This is the label-side housing half of a plug-in optical transceiver. Heights z are from the opposite, heat face; y is from the tip; mm.

The other half meets it at z 4.5. M1.6 x 5 screws come through that half at (±6.4, 14) and (±4, 56), heads seated at z 1.5, past seats at z 3.1. Outside: 18.35 wide, top at z 8.5. The board's back is at z 6.2, with 3.45 wide edge notches at the front screws. A 0.8 thick thermal pad, 11 x 16, centred at y 29, needs a quarter squeeze and passes 3.5 W.

Cage flaps catch at y 33.8, each side. A slider with side arms, 3.8 high about z 4.25, 0.5 thick, inner faces x 7.8 but x 8.55 from y 44.8 to 58, travels 1.9 rearward; lugs on them, y 50.5 to 53.5, top z 7.35, stop it both ways under 30 N. Ahead of y 34.5 the arms are only 1.6 high and reach forward to y 26; their wedges, y 28.8 to 33.8, rise to the body's side and lift the flaps as the slider travels. Its bridge underside is z 9.4. Its tangs at x ±5 push 1.6 diameter springs, 5.3 long, from y 63.9.

The cable's 5.5 hexagon flange, 1.6 thick, starts at y 62.65, axis z 4.5, and pulls 125 N. A neck of 4 diameter follows it, then the boot's flange, 6.8 diameter and 2.4 thick, from y 65.85, with a 5.5 neck behind. Make 100,000 yearly.

Heat, threads and slider stops all meet in this piece. Zinc, cast in a hot chamber and then plated, gives the fine detail and conducts well. Every pocket opens to the seam or the top, so a plain two-part tool makes it.

Four bosses reach down to z 3.2, just clear of their seats. Drilled and tapped, they give the screws 3.3 mm of thread, about two diameters. Ties join them to the side walls, and the front pair fits the board's notches and locates it.

A pedestal at z 6.8 leaves 0.6 mm for the pad, a 25% squeeze. It runs from y 12 to 45 to spread the heat towards the screws. Ledges 0.1 mm above the board keep it in place.

Side pockets give the lugs their 1.9 mm stroke, and square shoulders ahead of them catch the flaps. Slots 1.85 wide, open from the seam, let the springs in behind the tangs. The rear wall of the flange pocket takes this half's share of the cable pull.

The model, in CadQuery:

```python
"""Cover."""

import cadquery as cq
from math import copysign, radians, tan

WIDTH, HEIGHT = 18.35, 8.5
STOP_Y = 4.2
SHOULDER_Y = STOP_Y + 29.6
CARD_W = 16.4
CARD_T = 1
CARD_Z = 5.2
BLOCK_HIGH = HEIGHT + 1.6
BODY_L, BLOCK_END, BLOCK_W, RAMP = 60, 70, 15.1, 1.3
WAIST_Y, WAIST_W = 61.7, 13.4  # under the slider's bridge the rear block is narrower
WALL_Y = 8
EDGE_R = 0.4
NOSE_R = 0.8
TONGUE_Y, TONGUE_W, TONGUE_T = 2.2, 13.7, 0.65
LABEL, LABEL_Y, LABEL_R, LABEL_RECESS = (15, 28, 0.1), 32, 0.5, 0.15
SEAM_Z = 4.5  # the halves meet on the cable's axis
COVER_PARTING = HEIGHT - EDGE_R
DRAFT, ROOM_DRAFT, PIN_DRAFT, BOSS_DRAFT = 1, 2, 3, 1.5
CEILING_Z = 7.7
WALL = 0.9
CORNER_R = 0.6
ROOT_R = 0.35
MOUTH_W, ROOM_W, LEDGE_W = CARD_W + 0.4, 13.1, 11.5
LEDGE_Y, ROOM_END = (16.5, 54), 60
CARD_GAP = 0.3
LEDGE_PLAY = 0.1
SCREWS = [(side * x, y) for x, y in ((6.4, 14), (4, 56)) for side in (-1, 1)]
SCREW_D = 1.6
TAP_DRILL = 1.25
TAP_DEPTH = 3.85
DRILL_DEPTH = 4.4
BOSS_D = 3.4
BOSS_Z = 3.2
TIE_L = 2.2
TIE_W = 3
FIBRE_WAY, SADDLE_PLAY, CRUSH_R, CRUSH = 3, 0.2, 0.3, 0.03
TRAVEL = 1.9
SHEET = 0.5
BEND_R = 0.5
EDGE_PLAY, FACE_PLAY, END_PLAY = 0.15, 0.15, 0.3
SHOULDER_BREAK = 0.35  # a flap that the wedge has lifted rides over this chamfer
ARM_Z, ARM_H, TIP_H = HEIGHT / 2, 3.8, 1.6  # the wedge lies in a notch of the shoulder
INNER_X, OUTER_X, WEDGE_X = 8.05, 8.8, (WIDTH - SHEET) / 2  # the strip's middle plane where it dips, in the body's side and on the wedge
JOGGLE, CREST_L = 23, 0.9
JOGGLE_RUN, WEDGE_RUN = ((x - INNER_X) / tan(radians(JOGGLE)) for x in (OUTER_X, WEDGE_X))
TIP_Y, TIP_END = 26, SHOULDER_Y - 2 * WEDGE_RUN - CREST_L  # the tip runs behind the castings' wall
DIP_END = 43
FLUSH_END = 58
LUG_Y, LUG_H, LUG_PLAY = (50.5, 53.5), 1.2, 0.04
BRIDGE_TOP = BLOCK_HIGH - 0.2
BRIDGE_UNDER = BRIDGE_TOP - SHEET
TANG_X, TANG_Y, TANG_W = 5, 62.9, 1.5
SPRING_D = 1.6
SPRING_L = 5.3
SPRING_Y = TANG_Y + BEND_R + SHEET
SLOT_W = SPRING_D + 0.25
SLOT_Y = (TANG_Y - 0.2, SPRING_Y + SPRING_L)
BOOT_D = 6.8
BOOT_NECK_D = 5.5
BOOT_FLANGE_T = 2.4
CRIMP_Y = 62.65
FLANGE_AF = 5.5
FLANGE_T = 1.6
NECK_D = 4
NECK_L = 1.6
BOOT_START = SPIGOT_Y = CRIMP_Y + FLANGE_T + NECK_L
POCKET_DEEP, FLANGE_PLAY = 3.55, 0.09  # play at the seam, most of which the pockets' draft takes up
PAD = (11, 16, 0.8)
PAD_SQUEEZE = 0.2
PEDESTAL_Y = (12, 45)  # it spreads the pad's heat toward the screws, where the seam is tight


def plan(width, y0, y1, radius=0, x=0):
    """A rectangle from y0 to y1, centred on x."""
    sketch = cq.Sketch().push([(x, (y0 + y1) / 2)]).rect(width, y1 - y0).reset()
    if radius:
        sketch = sketch.vertices().fillet(radius).reset()
    return sketch


def patch(size, y, radius, margin=0):
    """The outline of a flat piece of that size, centred on y, with a margin round it."""
    return plan(size[0] + 2 * margin, y - size[1] / 2 - margin, y + size[1] / 2 + margin, radius + margin)


def disc(d, x, y):
    return cq.Sketch().push([(x, y)]).circle(d / 2).reset()


def drafted(outline, z0, z1, angle=DRAFT, radius=0):
    """The outline at level z0, narrowing toward z1, where its edges may be rounded."""
    solid = cq.Workplane("XY").placeSketch(outline).extrude(abs(z1 - z0), taper=angle)
    if radius:
        solid = solid.faces(">Z").edges().fillet(radius)
    if z1 < z0:
        solid = solid.mirror("XY")
    return solid.translate((0, 0, z0))


def rod(d, y0, y1, z):
    """A cylinder along y, from y0 to y1."""
    return cq.Workplane("XZ", origin=(0, y0, z)).circle(d / 2).extrude(y0 - y1)


def seam_cuts():
    """What this half loses at the seam: the slider's grooves, the cable's saddles and pockets."""
    groove_z, notch_z = (ARM_Z + h / 2 + EDGE_PLAY for h in (ARM_H, TIP_H))
    deep, shallow = (x - SHEET / 2 - FACE_PLAY for x in (INNER_X, OUTER_X))
    edge, pocket_end = WIDTH / 2 - SHOULDER_BREAK, DIP_END + JOGGLE_RUN + TRAVEL + END_PLAY
    groove = cq.Sketch().polygon([
        (edge, SHOULDER_Y), (edge + 1, SHOULDER_Y - 1 / tan(radians(JOGGLE))), (edge + 1, BODY_L + 1), (deep, BODY_L + 1),
        (deep, FLUSH_END + JOGGLE_RUN - END_PLAY), (shallow, FLUSH_END - END_PLAY), (shallow, pocket_end), (deep, pocket_end - JOGGLE_RUN),
        (deep, SHOULDER_Y), (edge, SHOULDER_Y),
    ])
    # open to the side for the wedge, walled in for the tip
    tip_x = INNER_X + SHEET / 2 + FACE_PLAY
    notch = cq.Sketch().polygon([
        (deep, TIP_Y - END_PLAY), (tip_x, TIP_Y - END_PLAY), (tip_x, TIP_END - FACE_PLAY), (deep + 4, TIP_END - FACE_PLAY),
        (deep + 4, SHOULDER_Y + 1), (deep, SHOULDER_Y + 1), (deep, TIP_Y - END_PLAY),
    ])
    cuts = drafted(groove, SEAM_Z, groove_z).union(drafted(notch, SEAM_Z, notch_z))
    cuts = cuts.mirror("YZ", union=True)
    for d, y0, y1 in ((FIBRE_WAY, ROOM_END - 1, CRIMP_Y + 0.5), (NECK_D, CRIMP_Y + 0.5, BOOT_START + 0.5), (BOOT_NECK_D, BOOT_START + 0.5, BLOCK_END + 1)):
        cuts = cuts.union(rod(d + SADDLE_PLAY, y0, y1, SEAM_Z))
    # A crush rib in the saddle grips the crimp body's neck and grounds it
    rib_y = SPIGOT_Y - NECK_L / 2
    cuts = cuts.cut(rod(2 * CRUSH_R, rib_y - (NECK_L + 1) / 2, rib_y + (NECK_L + 1) / 2, SEAM_Z + NECK_D / 2 - CRUSH + CRUSH_R))
    for width, y, length in ((FLANGE_AF + SADDLE_PLAY, CRIMP_Y, FLANGE_T), (BOOT_D, BOOT_START, BOOT_FLANGE_T)):
        cuts = cuts.union(drafted(plan(width, y - FLANGE_PLAY, y + length + FLANGE_PLAY), SEAM_Z, SEAM_Z + POCKET_DEEP, DRAFT, ROOT_R))
    return cuts


tapped = True

card_back, seat = CARD_Z + CARD_T, BRIDGE_UNDER - FACE_PLAY
top = (
    cq.Sketch()
    .polygon([
        (-TONGUE_W / 2, TONGUE_Y), (TONGUE_W / 2, TONGUE_Y), (TONGUE_W / 2, WALL_Y), (WIDTH / 2, WALL_Y),
        (WIDTH / 2, BODY_L), (-WIDTH / 2, BODY_L), (-WIDTH / 2, WALL_Y), (-TONGUE_W / 2, WALL_Y), (-TONGUE_W / 2, TONGUE_Y),
    ])
    .vertices(cq.selectors.BoxSelector((1 - WIDTH / 2, TONGUE_Y - 1, -1), (WIDTH / 2 - 1, WALL_Y + 1, 1)))
    .fillet(NOSE_R)
    .reset()
)
cover = drafted(top, COVER_PARTING, HEIGHT).faces(">Z").edges("<X or >X").fillet(EDGE_R - 0.05)
cover = cover.union(drafted(top, COVER_PARTING, HEIGHT - TONGUE_T))
cover = cover.union(drafted(plan(WIDTH, WALL_Y, BODY_L), COVER_PARTING, SEAM_Z))
# Rear block: a ramp with two notches, then the seat of the slider's bridge
for block, level in ((plan(BLOCK_W, BODY_L - 0.3, WAIST_Y), BLOCK_HIGH), (plan(WAIST_W, WAIST_Y - 0.5, BLOCK_END), seat)):
    cover = cover.union(drafted(block, COVER_PARTING, SEAM_Z))
    cover = cover.union(drafted(block, COVER_PARTING, level))
cover = cover.faces(">Z").edges("<Y").chamfer(RAMP)
for side in (-1, 1):
    cover = cover.cut(drafted(plan(TANG_W, BODY_L - 1, SPRING_Y, x=side * TANG_X), HEIGHT, BLOCK_HIGH, -PIN_DRAFT))
cover = cover.cut(drafted(patch(LABEL, LABEL_Y, LABEL_R, 0.2), HEIGHT, HEIGHT - LABEL_RECESS, 10))
# Room for the board: ledges keep it in, and a pedestal presses it onto the base's lips through the thermal pad
cover = (
    cover
    .cut(drafted(plan(MOUTH_W, WALL_Y - 1, WALL_Y + 2), SEAM_Z, card_back + CARD_GAP, ROOM_DRAFT))
    .cut(drafted(plan(MOUTH_W, WALL_Y, SCREWS[0][1] + 0.5), SEAM_Z, card_back + LEDGE_PLAY, ROOM_DRAFT))
    .cut(drafted(plan(ROOM_W, WALL_Y + WALL, LEDGE_Y[1], CORNER_R), SEAM_Z, card_back + LEDGE_PLAY, ROOM_DRAFT))
    .cut(drafted(plan(LEDGE_W, WALL_Y + WALL, ROOM_END, CORNER_R), SEAM_Z, CEILING_Z, ROOM_DRAFT, ROOT_R))
    .union(drafted(plan(ROOM_W, *PEDESTAL_Y), CEILING_Z, card_back + PAD[2] - PAD_SQUEEZE, 5))
)
# Bosses, tied to the side walls, reach into the base and locate the board
for x, y in SCREWS:
    cover = cover.union(drafted(disc(BOSS_D, x, y), CEILING_Z, BOSS_Z, BOSS_DRAFT))
    cover = cover.union(drafted(plan(TIE_L, y - TIE_W / 2, y + TIE_W / 2, x=x + copysign(TIE_L / 2, x)), CEILING_Z, SEAM_Z, BOSS_DRAFT))
cover = cover.cut(seam_cuts())
# Pockets that end the lugs' travel, and slots through which the springs go in behind the tangs
for side in (-1, 1):
    x = side * (OUTER_X - SHEET / 2 - FACE_PLAY + 2)
    cover = cover.cut(drafted(plan(4, LUG_Y[0] - LUG_PLAY, LUG_Y[1] + TRAVEL + LUG_PLAY, x=x), SEAM_Z, ARM_Z + ARM_H / 2 + LUG_H + END_PLAY))
    for level in (SEAM_Z, seat):
        cover = cover.cut(drafted(plan(SLOT_W, *SLOT_Y, 0.25, side * TANG_X), COVER_PARTING, level, -BOSS_DRAFT))
if tapped:  # M1.6
    for d, depth in ((SCREW_D, TAP_DEPTH), (TAP_DRILL, DRILL_DEPTH)):
        cover = cover.cut(cq.Workplane("XY", origin=(0, 0, BOSS_Z)).pushPoints(SCREWS).circle(d / 2).extrude(depth))

result = cover
```
